Work is clamped upright against this plate, which hangs between two end walls 370 mm apart and tilts with its end brackets. Heights are from the bench, sideways sizes from mid-length. Each bracket is held by three 4.8 mm tapping screws, 12.5 mm behind the work face at heights 21, 97 and 162.5. Two M10 T-bolts, heads 18 × 15.2 × 4 mm, stand at ±153 and height 88, or lower down at ±130 and height 42, and pull forward with 2,400 N each. An M6 T-bolt with the same head carries a side stop that slides across at height 61 or 111. An M6 stop screw sits at height 27 in the middle. Loose extras fix here too: outrigger bars by M6 screws at ±178, height 146, and a fence through ten 4.5 mm holes, at 0 and ±81 at heights 46 and 86, at ±162, height 46, and at ±120, height 146. A dust box 201.8 mm wide needs the space above height 124, with M4 screws at ±108, heights 133 and 151. The table passes above 190 mm. Keep it well under the 3.6 kg of a solid 20 mm slab; 2,500 a year.

T-shaped channels along the whole width point to an extrusion, in 6063-T6. It is milled to 369.2 mm, which leaves 0.4 mm at each wall, and anodised.

The web is 13 mm thick, and only the top and bottom edges deepen to 19.8 mm for stiffness. Before cutting it weighs about 2.1 kg. Three open ports in the section take the bracket screws without drilling.

Each hollow is 16 × 4.5 mm behind a 4 mm lip. The lowest is open along its whole length. In the other four, 10.4 mm slots are milled only where bolts stand or travel, which keeps more of the work face whole. Entries of 22 × 16 mm let the heads in. The lowest channel has its entries at the plate's ends, which the brackets close, so they run 21 mm in from each end. An 18 mm head needs 19.3 mm there, because the entry's inner end is round; 17 mm would keep it out. At the head's shortest edge, where a groove in the face thins one lip to 3.2 mm, it shears at 1,200 / (9.6 × 3.2) = 39 MPa, which the alloy bears easily.

A notch 202 mm wide, open at the top, takes the dust box. Its four M4 holes are blind, 9.5 mm deep from behind, so they do not break the work face.

The part in FreeCAD (millimetres):

```python
"""Clamp plate."""

from math import cos, radians, sin

import FreeCAD as App
import Part
from FreeCAD import Vector

SIDES = (-1, 1)
SPAN = 370
PORT_D, PORT_BOSS = 3.8, 9.2
PLATE_L, PLATE_T, PLATE_WEB, PLATE_Z = SPAN - 0.8, 19.8, 13, (1.5, 186)
PLATE_PORTS = [(12.5, 21), (12.5, 97), (12.5, 162.5)]
LIP, TEE_W, TEE_T, SLOT_W, ENTRY_L = 4, 16, 4.5, 10.4, 22
GROOVES_Z, GROOVE_W, GROOVE_DEPTH = (27, 36.5, 46, 76, 86, 96.5, 135.5, 146), 5, 0.8
LONG_SLOTS, OPEN_SLOT_Z = [(119, 61), (107, 111)], 12
KEYHOLES, KEYHOLE_L = [(153, 88), (130, 42)], 15
FENCE_HOLES, FENCE_D = [(x, z) for x in (-81, 0, 81) for z in (46, 86)] + [(s * x, z) for s in SIDES for x, z in ((162, 46), (120, 146))], 4.5
SQUARE_STOP, OUTRIGGER = (0, 27), (178, 146)
NOTCH_W, NOTCH_Z, NOTCH_R = 202, 124, 7
BOX_SCREWS, BOX_TAP = [(s * 108, z) for s in SIDES for z in (133, 151)], 9.5


def polar(r, angle, centre=(0, 0)):
    return centre[0] + r * cos(radians(angle)), centre[1] + r * sin(radians(angle))


def edges_along(shape, axis):
    return [e for e in shape.Edges if abs(e.tangentAt(e.FirstParameter).dot(axis)) > 0.99]


def panel(u, v, radius=0):
    """A bar as long as the plate, between the limits u in y and v in z."""
    bar = Part.makeBox(PLATE_L, u[1] - u[0], v[1] - v[0], Vector(-PLATE_L / 2, u[0], v[0]))
    if radius:
        bar = bar.makeFillet(radius, edges_along(bar, Vector(1, 0, 0)))
    return bar


def slot(a, b, width):
    """A level slot through the lip, whose round ends are centred on a and b."""
    left, right = sorted((a[0], b[0]))
    z, r = a[1], width / 2
    top_left, top_right = Vector(left, 0, z + r), Vector(right, 0, z + r)
    low_left, low_right = Vector(left, 0, z - r), Vector(right, 0, z - r)
    outline = [
        Part.LineSegment(top_left, top_right),
        Part.Arc(top_right, Vector(right + r, 0, z), low_right),
        Part.LineSegment(low_right, low_left),
        Part.Arc(low_left, Vector(left - r, 0, z), top_left),
    ]
    wire = Part.Wire([curve.toShape() for curve in outline])
    return Part.Face(wire).extrude(Vector(0, LIP + 0.5, 0))


def screw_ports(body, places):
    """Open ports for 4.8 mm tapping screws, along the whole body."""
    end = -PLATE_L / 2
    for y, z in places:
        body = body.fuse(Part.makeCylinder(PORT_BOSS / 2, PLATE_L, Vector(end, y, z), Vector(1, 0, 0)))
    for at in places:
        upper = Vector(end, *polar(PORT_D / 2, 35, at))
        back = Vector(end, *polar(PORT_D / 2, 180, at))
        lower = Vector(end, *polar(PORT_D / 2, -35, at))
        mouth = [lower, Vector(end, *polar(7, -35, at)), Vector(end, *polar(7, 35, at)), upper]
        wire = Part.Wire([Part.Arc(upper, back, lower).toShape()] + Part.makePolygon(mouth).Edges)
        body = body.cut(Part.Face(wire).extrude(Vector(PLATE_L, 0, 0)))
    return body


def plate_profile():
    low, high = PLATE_Z
    body = (
        panel((0, PLATE_WEB), PLATE_Z, 1)
        .fuse(panel((PLATE_WEB - 3, PLATE_T), (low, low + 6), 1))
        .fuse(panel((PLATE_WEB - 3, PLATE_T), (high - 6, high), 1))
    )
    body = screw_ports(body, PLATE_PORTS)
    for z in [z for _, z in LONG_SLOTS + KEYHOLES] + [OPEN_SLOT_Z]:
        body = body.cut(panel((LIP, LIP + TEE_T), (z - TEE_W / 2, z + TEE_W / 2), 0.4))
    body = body.cut(panel((0, LIP), (OPEN_SLOT_Z - SLOT_W / 2, OPEN_SLOT_Z + SLOT_W / 2)))
    for z in GROOVES_Z:
        body = body.cut(panel((-GROOVE_DEPTH, GROOVE_DEPTH), (z - GROOVE_W / 2, z + GROOVE_W / 2)))
    return body.removeSplitter()


def plate_slots():
    """What is cut through the lips of the hollows, as seen from the front."""
    def entry(x, z):
        return slot((x - (ENTRY_L - TEE_W) / 2, z), (x + (ENTRY_L - TEE_W) / 2, z), TEE_W)

    keyholes = [(s * x, s * (x + KEYHOLE_L), z) for s in SIDES for x, z in KEYHOLES]
    return {
        "long slots": [slot((-x, z), (x, z), SLOT_W) for x, z in LONG_SLOTS],
        "keyhole slots": [slot((x, z), (far, z), SLOT_W) for x, far, z in keyholes],
        "bolt entries": [entry(0, z) for _, z in LONG_SLOTS] + [entry(far, z) for _, far, z in keyholes],
        # they take a whole bolt head, as the brackets close the plate's ends
        "end entries": [slot((s * (PLATE_L / 2 - 13), OPEN_SLOT_Z), (s * PLATE_L / 2, OPEN_SLOT_Z), TEE_W) for s in SIDES],
    }


def notch():
    block = Part.makeBox(NOTCH_W, PLATE_T, 80, Vector(-NOTCH_W / 2, 0, NOTCH_Z))
    return block.makeFillet(NOTCH_R, edges_along(block, Vector(0, 1, 0)))


def set_screws():
    return [SQUARE_STOP] + [(s * OUTRIGGER[0], OUTRIGGER[1]) for s in SIDES]


def holes(places, radius, start, depth):
    """Round cutters along y, from start towards the back."""
    return [Part.makeCylinder(radius, depth, Vector(x, start, z), Vector(0, 1, 0)) for x, z in places]


plate = plate_profile()
for slots in plate_slots().values():
    for cutter in slots:
        plate = plate.cut(cutter)

plate = plate.cut(notch())
for cutter in (
    holes(FENCE_HOLES, FENCE_D / 2, 0, PLATE_T)
    + holes(set_screws(), 3, 0, PLATE_T)
    + holes(BOX_SCREWS, 2, PLATE_WEB - BOX_TAP, BOX_TAP)
):
    plate = plate.cut(cutter)

result = plate.removeSplitter()
Part.show(result)
```
